- Job: turn an absolute encoder from a truck's steering ring, so that the controller knows the wheel's angle.
- Ring: 124 spur teeth, module 2.5, 20° pressure angle, swinging 90° each way. The encoder's axis is 180 mm from the ring's.
- Encoder shaft: 10 mm diameter, hanging down, with a 3 x 3 x 16 mm key whose middle is 13 mm above the shaft's end.
- Heights from the shaft's end: the ring's teeth run from 8 mm below it to 14 mm above; a casting begins 46 mm above.
- Load: only the encoder's own friction.
- The gear must not slip along the shaft, and has to come off for service.
- 150 a year.

The centre distance settles the teeth. The ring's pitch radius is 155 mm, which leaves 25 mm, so 20 teeth of module 2.5. The encoder then turns 6.2 times as far as the wheel, 558° each way, and must count turns.

Hardly any torque passes, so free-cutting 11SMnPb30 will do, without hardening. It is turned, reamed, hobbed and broached. A face of 12 mm is enough and stays within the ring's teeth.

The gear is 26 mm long in all. Above the teeth runs a plain hub of 26 mm diameter, with an M4 set screw 20 mm from the lower face. There a key can reach the screw, which would otherwise lie between teeth. It presses on the shaft a quarter turn from the keyway.

Backlash is a tenth of the module, 0.25 mm. At the ring that is 0.09° of steering.

CAD program (FreeCAD, mm):

```python
"""Sensor gear."""

import math
import FreeCAD as App
import Part
from FreeCAD import Vector

X = Vector(1, 0, 0)
Y = Vector(0, 1, 0)
Z = Vector(0, 0, 1)


def polar(r, angle):
    return Vector(r * math.cos(math.radians(angle)), r * math.sin(math.radians(angle)), 0)


STEER_MODULE = 2.5
STEER_TEETH = 20
SENSOR_GEAR = (12, 26, 26, 20)  # face width, length, hub, height of the set screw


def turned(*profile):
    """Revolves corners (diameter, z) about the z axis."""
    points = [Vector(d / 2, 0, z) for d, z in profile]
    half = Part.Face(Part.makePolygon(points + points[:1]))
    return half.revolve(Vector(0, 0, 0), Z, 360)


def involute(module, teeth):
    """A 20 degree spur gear face, with a tooth on +x and a tenth of the module as backlash in a pair."""
    pitch = module * teeth / 2
    base, root, tip = pitch * math.cos(math.radians(20)), pitch - 1.25 * module, pitch + module
    roll = lambda r: math.tan(math.acos(base / r)) - math.acos(base / r)
    half = lambda r: math.degrees((math.pi / 2 - 0.05) * module / 2 / pitch + roll(pitch) - roll(max(r, base)))
    start, step = max(base, root), 360 / teeth
    at = lambda r, side, k: polar(r, k * step + side * half(r))
    middle = (start + tip) / 2
    edges = []
    for k in range(teeth):
        if root < start:
            edges.append(Part.LineSegment(at(root, -1, k), at(start, -1, k)).toShape())
        edges.append(Part.Arc(at(start, -1, k), at(middle, -1, k), at(tip, -1, k)).toShape())
        edges.append(Part.LineSegment(at(tip, -1, k), at(tip, 1, k)).toShape())
        edges.append(Part.Arc(at(tip, 1, k), at(middle, 1, k), at(start, 1, k)).toShape())
        if root < start:
            edges.append(Part.LineSegment(at(start, 1, k), at(root, 1, k)).toShape())
        edges.append(Part.LineSegment(at(root, 1, k), at(root, -1, (k + 1) % teeth)).toShape())
    return Part.Face(Part.Wire(edges))


KEYS = {10: (3, 3, 1.8, 1.4), 14: (5, 5, 3, 2.3), 20: (6, 6, 3.5, 2.8), 30: (8, 7, 4, 3.3)}  # DIN 6885 by shaft: width, height, depth in shaft and in hub


def keyway(d, z0, z1):
    width, _, _, depth = KEYS[d]
    return Part.makeBox(d / 2 + depth, width, z1 - z0, Vector(0, -width / 2, z0))


def gear_bore(d, z0, z1):
    return turned((0, z0), (d + 1, z0), (d, z0 + 0.5), (d, z1 - 0.5), (d + 1, z1), (0, z1))


width, length, hub, screw = SENSOR_GEAR
wheel = involute(STEER_MODULE, STEER_TEETH).extrude(Z * width)
wheel = wheel.fuse(turned((0, width), (hub, width), (hub, length - 1), (hub - 2, length), (0, length))).removeSplitter()
wheel = wheel.cut(gear_bore(10, 0, length))
wheel = wheel.cut(keyway(10, 0, length))
wheel = wheel.cut(Part.makeCylinder(4 / 2, hub / 2 + 1, Vector(0, 0, screw), Y))

result = wheel.removeSplitter()
Part.show(result)
```
